This panel closes the connector end of a power supply that slides into a switch. Cooling air enters through it. Measured from floor level at the middle of the case's front face (x right, y back, z up, mm), it must:

- have its outer face at y 255, inside a cover whose inner faces are at x ±34 and z 104, and above a floor at z 1 whose side walls stand in to x ±33 up to z 21, the left one stepping in to x −30 below z 9 (a rebate over the bay's lip); floor and walls end at y 254;
- take M3 flat-head screws, 4 long, at y 248: top x ±25; sides z 40 and 97; below x ±18;
- carry a 60 mm fan, holes 50 apart, centred x 0, z 59, passing 8.3 l/s and keeping fingers out;
- hold two pressed-in guide pins, knurl 5.65, at x ±22, z 20;
- pass a board edge 1.6 thick, underside z 8, x −28.5 to 30.5;
- clear a bay lip 8.5 high, left of x −31.5.

Yearly need: 20,000.

Fan guard and panel can be one piece: 112 square holes, 4 mm at 5 mm pitch, are pierced over the fan's circle. The fan's frame, bored 57.5, covers the outermost in part and leaves about 1,630 mm² open, so 8.3 l/s passes at 5.1 m/s, and no finger fits.

The material is 1 mm galvanised steel, pierced and side-flanged in a progressive die; the top and bottom flanges follow on a brake. The flanges run 12 mm forward to meet the case screws. Plain sheet would hold only two turns of an M3 thread, so drawn collars lengthen it to 2.1 mm, about four turns.

The pin holes are 5.5, which gives the knurls 0.15 of bite. The board's slot is 60.4 × 4.6, leaving 0.7 at each end and 1.5 above and below. The lower left corner is cut back to x −31 up to z 11, so the panel passes the lip as the module slides in.

The model, in FreeCAD:

```python
"""Rear panel. Its lower left corner follows the rebate, and so passes the bay's lip."""

import FreeCAD as App
import Part
from FreeCAD import Vector
from math import hypot, sqrt

WIDTH, HEIGHT, LENGTH = 70, 105, 255
SHEET, BEND = 1, 0.8
FOLD = SHEET + BEND
SIDE = WIDTH / 2
INSIDE, CEILING, FLOOR = SIDE - SHEET, HEIGHT - SHEET, SHEET
REBATE = -31
BASE_TOP = 21
FLANGE = 12
SCREW = 3
COLLAR = 1.1
END_SCREW = 7
TOP_SCREW_X = 25
REAR_SCREW_Z = (40, 97)
HEEL_SCREW_X = 18
VENT = 4
VENT_PITCH = 5
VENT_COLUMNS = 12
FAN = 60
FAN_HOLES = 50
FAN_Z = 59
GUIDE_HOLE = 5.5
GUIDE_X = 22
GUIDE_Z = 20
BOARD = 1.6
LOWER = 8
TONGUE_X = (-28.5, 30.5)
FRONT = Vector(0, -1, 0)


def site(x, y, z, *out):
    """A screw's place on the outside of the case, with z pointing out."""
    return App.Placement(Vector(x, y, z), App.Rotation(Vector(0, 0, 1), Vector(*out)))


def both_sides(y, *heights):
    return [site(s * SIDE, y, z, s, 0, 0) for z in heights for s in (-1, 1)]


def on_top(y):
    return [site(s * TOP_SCREW_X, y, HEIGHT, 0, 0, 1) for s in (-1, 1)]


REAR_SCREWS = on_top(LENGTH - END_SCREW) + both_sides(LENGTH - END_SCREW, *REAR_SCREW_Z)
HEEL_SCREWS = [site(x, LENGTH - END_SCREW, 0, 0, 0, -1) for x in (-HEEL_SCREW_X, HEEL_SCREW_X)]


def flange(start, end, inward, length):
    """A flange bent from the panel towards the front; start to end is its outer corner."""
    start, end, inward = Vector(*start), Vector(*end), Vector(*inward)

    def at(u, v):
        return start + inward * u + FRONT * v

    def line(a, b):
        return Part.LineSegment(at(*a), at(*b)).toShape()

    def bend(a, b, radius):
        middle = FOLD - radius * sqrt(0.5)
        return Part.Arc(at(*a), at(middle, middle), at(*b)).toShape()

    profile = Part.Wire([
        line((FOLD + 1, 0), (FOLD, 0)),
        bend((FOLD, 0), (0, FOLD), FOLD),
        line((0, FOLD), (0, length)),
        line((0, length), (SHEET, length)),
        line((SHEET, length), (SHEET, FOLD)),
        bend((SHEET, FOLD), (FOLD, SHEET), BEND),
        line((FOLD, SHEET), (FOLD + 1, SHEET)),
        line((FOLD + 1, SHEET), (FOLD + 1, 0)),
    ])
    return Part.Face(profile).extrude(end - start)


def collars(body, sites):
    """Drawn and tapped M3 collars in the inner sheet."""
    depth = SHEET + COLLAR
    for place in sites:
        collar = Part.makeCylinder((SCREW + SHEET) / 2, depth, Vector(0, 0, -SHEET - depth))
        thread = Part.makeCylinder(SCREW / 2, depth, Vector(0, 0, -SHEET - depth))
        collar.Placement = place
        thread.Placement = place
        body = body.fuse(collar).cut(thread)
    return body


def vent_grid(rows, low):
    return [((i - (VENT_COLUMNS - 1) / 2) * VENT_PITCH, low + k * VENT_PITCH) for i in range(VENT_COLUMNS) for k in range(rows)]


def round_hole(x, z, diameter):
    return Part.makeCylinder(diameter / 2, SHEET, Vector(x, LENGTH, z), FRONT)


def square_hole(x, z, width, height, radius):
    """A rectangular hole through the panel, centred on x, z, with rounded corners."""
    box = Part.makeBox(width, SHEET, height, Vector(x - width / 2, LENGTH - SHEET, z - height / 2))
    corners = [e for e in box.Edges if abs(e.tangentAt(e.FirstParameter).y) > 0.99]
    return box.makeFillet(radius, corners)


edge, top, low, slot = INSIDE - FOLD, CEILING - FOLD, FLOOR + FOLD, LOWER + BOARD + 1.5
vents = [(x, z) for x, z in vent_grid(VENT_COLUMNS, FAN_Z - (VENT_COLUMNS - 1) / 2 * VENT_PITCH) if hypot(x, z - FAN_Z) < FAN / 2 - 1]

outline = [(REBATE, low), (INSIDE - SHEET, low), (INSIDE - SHEET, BASE_TOP - 3), (edge, BASE_TOP - 2), (edge, top), (-edge, top),
           (-edge, slot + 1), (REBATE, slot)]
panel = Part.Face(Part.makePolygon([Vector(x, LENGTH, z) for x, z in outline + outline[:1]])).extrude(FRONT * SHEET)
panel = panel.fuse(flange((1 - edge, LENGTH, CEILING), (edge - 1, LENGTH, CEILING), (0, 0, -1), FLANGE))
panel = panel.fuse(flange((-28, LENGTH, FLOOR), (28, LENGTH, FLOOR), (0, 0, 1), FLANGE))
for s in (-1, 1):
    panel = panel.fuse(flange((s * INSIDE, LENGTH, BASE_TOP + 0.5), (s * INSIDE, LENGTH, top - 1), (-s, 0, 0), FLANGE))
panel = collars(panel, REAR_SCREWS + HEEL_SCREWS).removeSplitter()

fan_holes = [round_hole(i * FAN_HOLES / 2, FAN_Z + k * FAN_HOLES / 2, 5) for i in (-1, 1) for k in (-1, 1)]
guide_holes = [round_hole(x, GUIDE_Z, GUIDE_HOLE) for x in (-GUIDE_X, GUIDE_X)]
tongue_slot = square_hole(
    (TONGUE_X[0] + TONGUE_X[1]) / 2,
    (LOWER - 1.5 + slot) / 2,
    TONGUE_X[1] - TONGUE_X[0] + 1.4,
    slot - LOWER + 1.5,
    1,
)
vent = square_hole(0, 0, VENT, VENT, 0.5)
vent_holes = [vent.translated(Vector(x, 0, z)) for x, z in vents]

result = panel.cut(fan_holes + guide_holes + [tongue_slot] + vent_holes).removeSplitter()
Part.show(result)
```
